Engine vibration can set the middle coils of a belt tensioner's torsion spring ringing, and this part must quiet them from inside. The spring's bore is 32 mm at rest and shrinks to 31.2 mm as the arm swings through 50°, with the coils slipping a little as they wind. Two cast saddles limit the length: one ends 14.5 mm from the engine's face, the other starts at 43.5 mm. Inside, a fixed steel collar 28.5 mm across reaches up to 20 mm, and beyond it turns a pivot tube up to 28 mm across; neither may be touched. It works from −40 to 120 °C, and 200,000 a year are wanted.

The bore changes by 0.8 mm, so a closed tube would either hang loose or jam. A slit tube can follow it. It is moulded in PA6-GF30, whose glass keeps it springy, with a 1 mm wall.

As moulded it is 32.8 mm across at one end and 33.4 mm at the other, so it presses on the coils at every point of the swing. The 0.6° taper also lets it leave the mould. The slit widens from 8 to 11 mm along the draw. At full swing the narrow end closes by π × (32.8 − 31.2) = 5 mm, which leaves 3 mm open.

Closed that far, its inside is 29.2 mm across and clears the collar by 0.35 mm all round. The length is 28 mm in a gap of 29 mm, so the saddles never pinch it. The lower outer edge is rounded to enter the coils.

CAD program (CadQuery, mm):

```python
"""Spring sleeve. Z = 0 is its lower end, 14.5 mm from the engine's face, and Z points away from the engine."""

from math import radians, tan
import cadquery as cq

LUG_DRAFT = 3
EDGE = 0.5
TANG_Z = 49.5
ANCHOR_Z = 8.5
SADDLE_H = 6
SLEEVE_R, SLEEVE_T, SLEEVE_SLIT = 16.4, 1, 11  # springs out against the middle coils and closes as they wind
SLEEVE_L = TANG_Z - ANCHOR_Z - 2 * SADDLE_H - 1
TAPER = 0.6


def lean(height, angle):
    return height * tan(radians(angle))


def slit(width, mouth, end, angle=LUG_DRAFT):
    """The tapered gap that lets a moulded tube spring and swell."""
    wide = width / 2
    narrow = wide - lean(abs(mouth - end), angle)
    return (
        cq.Workplane("YZ")
        .polyline([(-narrow, end), (narrow, end), (wide, mouth), (-wide, mouth)])
        .close()
        .extrude(-2 * SLEEVE_R)
    )


top = SLEEVE_R + lean(SLEEVE_L, TAPER)
sleeve = (
    cq.Workplane("XZ")
    .polyline([(SLEEVE_R - SLEEVE_T, 0), (SLEEVE_R, 0), (top, SLEEVE_L), (top - SLEEVE_T, SLEEVE_L)])
    .close()
    .revolve(360, (0, 0, 0), (0, 1, 0))
    .faces("<Z")
    .edges(cq.selectors.RadiusNthSelector(-1))
    .fillet(EDGE)
    .cut(slit(SLEEVE_SLIT, SLEEVE_L, 0))
)

result = sleeve
```
